- Holds a pivot pin still in one member of a scissor lift, while the neighbouring member turns on the pin.
- Datum: the outer face of an arm, measured along the pin toward its partner; at a lug, the plane 23 mm outside it.
- Eight sit in box-tube arms, 0 to 60, with 48.5 mm holes in both walls. Two sit in 25 mm lugs with the same hole, from 23 to 48.
- The partner's hub begins at 76.5. A 1.5 mm thrust washer of 48 mm diameter and 1 mm of play lie between.
- Pin: 29.95 mm diameter. Its 48 mm head lies at the outer end and has a 5.5 mm hole at a radius of 19.5.
- The pin must neither turn nor slide, and must come out for service.
- Force across the pin: 28 kN at rest with the lift propped under full load, 16 kN while lifting.
- Pins on both sides of the lift must line up.
- 400 a year.

With 400 a year, I want a piece that is only a saw cut before welding. Thick-walled S355 tube of 48.3 × 10 drops straight into the 48.5 mm holes if it is true to size. The mill may deliver it 0.5 mm over, or with a wall 12.5% thin and so a 30.8 mm bore. The order must therefore limit it to 48.4 mm outside and 29 mm inside. It is welded to both walls of an arm, so the pin's force enters the arm at two places.

The boss is 77 mm long. It stands 3 mm out at the pin's head, and 14 mm out toward the partner, which leaves exactly the 2.5 mm for washer and play. Its end is as wide as the washer, so it backs it fully.

The tube comes with a 28.3 mm bore and is opened to 30 mm after welding, in line with its mate, because welding would pull a finished bore out of line. At 28 kN the mean pressure is 28 000 / (30 × 77) = 12.1 MPa. The force also tips the pin, because it passes to the partner beyond the boss's end. Taken at the middle of the 2.5 mm gap, it acts 39.75 mm from the boss's middle, and the pressure at that end rises to 12.1 × (1 + 6 × 39.75 / 77) = 50 MPa. S355 bears that easily.

A blind M5 thread in the outer end, 10 mm deep at a radius of 19.5, takes the screw that keeps the pin. Both rims have 0.5 mm chamfers, so the pin enters easily.

The part in CadQuery (millimetres):

```python
"""Pin boss, along z from its outer end, which lies 3 mm outside the brief's datum."""

import cadquery as cq

PITCH = {3: 0.5, 4: 0.7, 5: 0.8, 6: 1, 8: 1.25, 10: 1.5, 12: 1.75, 16: 2, 24: 3}
TAP_DRILL = {3: 2.5, 4: 3.3, 5: 4.2, 6: 5, 8: 6.8, 10: 8.5, 12: 10.2, 16: 14, 24: 21}
LEAD_IN = 0.5
ARM = (80, 60, 6)
BOSS = (48.3, 10)
BOSS_PROUD = (3, 14)
BOSS_L = ARM[1] + sum(BOSS_PROUD)
PIN_D = 30
KEEPER_D = 5
KEEPER_R = 19.5


def blind_thread(d, deep):
    """What a blind tapped hole takes away, up from z = 0."""
    return (
        cq.Workplane("XY")
        .circle(d / 2)
        .extrude(deep)
        .union(cq.Workplane("XY").circle(TAP_DRILL[d] / 2).extrude(deep + 3 * PITCH[d]))
    )


length = BOSS_L
bore = PIN_D

hole = blind_thread(KEEPER_D, 10)
sleeve = (
    cq.Workplane("XY")
    .circle(BOSS[0] / 2)
    .circle(bore / 2)
    .extrude(length)
    .edges("%CIRCLE")
    .edges(cq.selectors.RadiusNthSelector(0))
    .chamfer(LEAD_IN)
    .cut(hole.translate((KEEPER_R, 0, 0)))
)

result = sleeve
```
